We want one stub axle for all the idle wheels of a tracked robot. It stands out from a steel plate, either a suspension arm 15 thick or a side frame 10 thick, with a 20 mm hole.

From the plate's outer face:

- two 6004 bearings, 20 bore and 12 wide, begin at 10 and 96, with a loose tube between their inner rings;
- an M12 washer, 2.5 thick, and a locknut, 14.4 high, clamp both inner rings from outside;
- the wheel's middle is at 60 on an arm, and at 80 on the frame, where loads are light;
- the track's edge is at 135 on an arm, and nothing may pass it.

The worst load is a 6 kN knock at the wheel's middle. The axle doesn't turn. It stays in the plate for life, in water and grit. There are 16 on a robot, 160 a year.

Bending settles the material. The bearings' bore limits the shaft to 20, and where that seat begins the knock has a lever of 50: 6 kN x 50 = 300 N m, or 382 MPa. S355 would yield, so the axle is tempered 42CrMo4, turned from bar.

A spigot 8 long locates it in the plate's hole, and a collar 36 across and 5 thick lies on the face. Both are welded, with the steel preheated, since this alloy hardens and cracks if welded cold. Between collar and first bearing the shaft is 26, which makes the shoulder for the inner ring. The corner at its foot lies just where those 382 MPa act, and if it were sharp, repeated knocks could start a crack there. So it has a radius of 0.5, which the ring's own corner of 0.6 clears.

The seat is 19.99, so the bearings slide on. It stops at 107.5, half a millimetre inside the outer bearing's face, so the washer presses on the ring and not on the shaft.

A relief 9.2 across lets the M12 thread run out under the washer. The thread ends at 127, 2 past the nut and 8 inside the track's edge.

CAD program (FreeCAD, mm):

```python
"""Wheel axle."""

import FreeCAD as App
import Part
from FreeCAD import Vector

PIN_D, PIN_TAIL, COLLAR_D, COLLAR_T = 20, 8, 36, 5
AXLE_SEATS = (10, 96)  # where the two bearings begin, from the plate's outer face at z = 0
WHEEL_BEARING = (20, 42, 12, 27)  # 6004: bore, outside, width, inner ring
FOOT_R = 0.5  # at the foot of the first bearing's shoulder, against cracks; the ring's own corner is 0.6
PITCH = {3: 0.5, 4: 0.7, 5: 0.8, 6: 1, 8: 1.25, 10: 1.5, 12: 1.75, 16: 2}


def half_section(*points):
    """The half section of a turned piece on XZ, from (diameter, z) or (diameter, z, chamfer) round its outline."""
    corners, flat = [], [Vector(p[0] / 2, 0, p[1]) for p in points]
    for k, (p, here) in enumerate(zip(points, flat)):
        beside = (flat[k - 1], flat[(k + 1) % len(flat)])
        corners += [here + (other - here).normalize() * p[2] for other in beside] if len(p) > 2 else [here]
    return Part.Face(Part.makePolygon(corners + corners[:1]))


def relief(d, z, way, pitch):
    """Outline points of a thread's relief, from the shoulder at z out to the thread."""
    return [(d - 1.6 * pitch, z), (d - 1.6 * pitch, z + way * 1.5 * pitch), (d, z + way * 1.5 * pitch)]


def stud(d, collar_d, collar_t, *outline):
    """A stud that is welded into a plate: a spigot below z = 0, the collar, and the outline above it."""
    profile = half_section((0, -PIN_TAIL), (d - 0.1, -PIN_TAIL, 1.5), (d - 0.1, 0), (collar_d, 0), (collar_d, collar_t, 0.5), *outline)
    return profile.revolve(Vector(0, 0, 0), Vector(0, 0, 1), 360)


AXLE_SHOULDER = AXLE_SEATS[1] + WHEEL_BEARING[2]
AXLE_END = AXLE_SHOULDER + 19

seat, end = WHEEL_BEARING[0] - 0.01, AXLE_SHOULDER - 0.5

turned = stud(PIN_D, COLLAR_D, COLLAR_T, (26, COLLAR_T), (26, AXLE_SEATS[0]), (seat, AXLE_SEATS[0]), (seat, end, 0.8), *relief(12, end, 1, PITCH[12]), (12, AXLE_END, 1.2), (0, AXLE_END))

foot = [
    e for e in turned.Edges
    if isinstance(e.Curve, Part.Circle)
    and abs(e.Curve.Radius - seat / 2) < 0.01
    and abs(e.Curve.Center.z - AXLE_SEATS[0]) < 0.01
]
axle = turned.makeFillet(FOOT_R, foot)

result = axle
Part.show(result)
```
